Could you take the part that holds the gearbox in the carriage plate? The pinion below has to reach a rack, and the mesh must be adjustable by 2 mm either way.

Heights are from the gearbox's seat, positions from its axis. The carriage plate's top is at +22, its underside at -2, with a 110 mm hole and four M8 threads at 88 mm (toward the rack) x 97 mm. Covers lie at -13.9. The gearbox is 90 mm round, with a 68 mm pilot 3.5 mm long and four M6 threads on an 80 mm circle, at 45° to the rack, open downward. The pinion, 44 mm over its teeth, comes up to -11. A guard hangs below on two M4 screws, 82 mm apart along the rack and 3 mm off the axis, away from it. An M6 screw 9 mm above the plate pushes you toward the rack.

Peak at the pinion: 3.5 kN along the rack, 1.3 kN away from it. 120 a year.

The seat lies below the plate's top face, so the mount becomes a flanged cup. At 120 a year it is milled from a 6061-T6 block in two set-ups and anodised.

The cup is 106 mm outside, which leaves the 2 mm of travel all round in the 110 mm hole. A 94 mm pocket clears the gearbox. The floor is 12 mm thick and ends 1.9 mm above the covers. It has a 68 mm recess for the pilot and a 48 mm bore that the pinion's upper edge turns in. The gearbox screws come from below, in counterbores 6.2 mm deep, so their heads stay flush.

The flange is 116 x 114 mm and 11 mm thick, thick enough to give the push screw an edge to bear on. Its four slots are 13 mm long for M8. Tightened to 16 kN each, the screws hold 4 x 16 x 0.15 = 9.6 kN by friction, against 3.5 kN along the rack.

The part in FreeCAD (millimetres):

```python
"""Drive mount."""

import FreeCAD as App
import Part
from FreeCAD import Vector
from math import sqrt

BLOCK_V = 36
GUARD_U = -3
GUARD_HOLES = 82
GUARD_THREAD = 8
GEAR_V = 38
GEAR_PILOT = 68
GEAR_PCD = 80
GEAR_SCREW = 6
MOUNT_FLOOR, MOUNT_CUP, MOUNT_POCKET, MOUNT_T, MOUNT_PILOT_DEEP, MOUNT_BORE, MOUNT_SINK = 12, 106, 94, 11, 4, 48, 6.2
MOUNT_SIZE, MOUNT_HOLES, MOUNT_SLOT, MOUNT_CORNER = (116, 114), (88, 97), 13, 6
PLATE_T = 24
TOP_V = BLOCK_V + PLATE_T
CLEAR = {3: 3.4, 4: 4.5, 5: 5.5, 6: 6.6, 8: 9, 10: 11}
COUNTER = {3: 6, 4: 8, 5: 9.5, 6: 11, 8: 15, 10: 18}


def row(count, pitch, first=None):
    """Places at an even pitch, centred on 0 unless the first is given."""
    first = -(count - 1) * pitch / 2 if first is None else first
    return [first + k * pitch for k in range(count)]


def grid(across, along, u=0, s=0):
    return [(u + i * across / 2, s + j * along / 2) for i in (-1, 1) for j in (-1, 1)]


def square(pcd):
    return grid(pcd / sqrt(2), pcd / sqrt(2))


def make_slot(u, s, z, length, width, height):
    r = width / 2
    h = length / 2 - r
    a, b = Vector(u - h, s - r, z), Vector(u + h, s - r, z)
    c, d = Vector(u + h, s + r, z), Vector(u - h, s + r, z)
    wire = Part.Wire([
        Part.LineSegment(a, b).toShape(),
        Part.Arc(b, Vector(u + h + r, s, z), c).toShape(),
        Part.LineSegment(c, d).toShape(),
        Part.Arc(d, Vector(u - h - r, s, z), a).toShape(),
    ])
    return Part.Face(wire).extrude(Vector(0, 0, height))


def make_drive_mount():
    """A cup that sinks the gearbox through the carriage plate; its slots set the mesh. The gearbox seat is z = 0."""
    under = TOP_V - GEAR_V
    width, depth = MOUNT_SIZE
    plate = Part.makeBox(width, depth, MOUNT_T, Vector(-width / 2, -depth / 2, under))
    plate = plate.makeFillet(MOUNT_CORNER, [e for e in plate.Edges if e.BoundBox.ZLength > MOUNT_T / 2])
    plate = plate.cut([make_slot(u, s, under - 1, MOUNT_SLOT, CLEAR[8], MOUNT_T + 2) for u, s in grid(*MOUNT_HOLES)])

    cup = Part.makeCylinder(MOUNT_CUP / 2, MOUNT_FLOOR + under, Vector(0, 0, -MOUNT_FLOOR))
    part = plate.fuse(cup).removeSplitter()
    part = part.cut(Part.makeCylinder(MOUNT_POCKET / 2, under + MOUNT_T))
    part = part.cut(Part.makeCylinder(GEAR_PILOT / 2, MOUNT_PILOT_DEEP + 1, Vector(0, 0, -MOUNT_PILOT_DEEP)))
    part = part.cut(Part.makeCylinder(MOUNT_BORE / 2, MOUNT_FLOOR + 2, Vector(0, 0, -MOUNT_FLOOR - 1)))
    rim = [
        e for e in part.Edges
        if isinstance(e.Curve, Part.Circle)
        and abs(e.Curve.Radius - GEAR_PILOT / 2) < 1e-4
        and abs(e.Curve.Center.z) < 1e-4
    ]
    part = part.makeChamfer(0.4, rim)

    holes = []
    for u, s in square(GEAR_PCD):
        base = Vector(u, s, -MOUNT_FLOOR - 1)
        holes.append(Part.makeCylinder(CLEAR[GEAR_SCREW] / 2, MOUNT_FLOOR + 2, base))
        holes.append(Part.makeCylinder(COUNTER[GEAR_SCREW] / 2, MOUNT_SINK + 1, base))
    for s in row(2, GUARD_HOLES):
        holes.append(Part.makeCylinder(2, GUARD_THREAD + 1, Vector(GUARD_U, s, -MOUNT_FLOOR - 1)))
    return part.cut(holes).removeSplitter()


result = make_drive_mount()
Part.show(result)
```
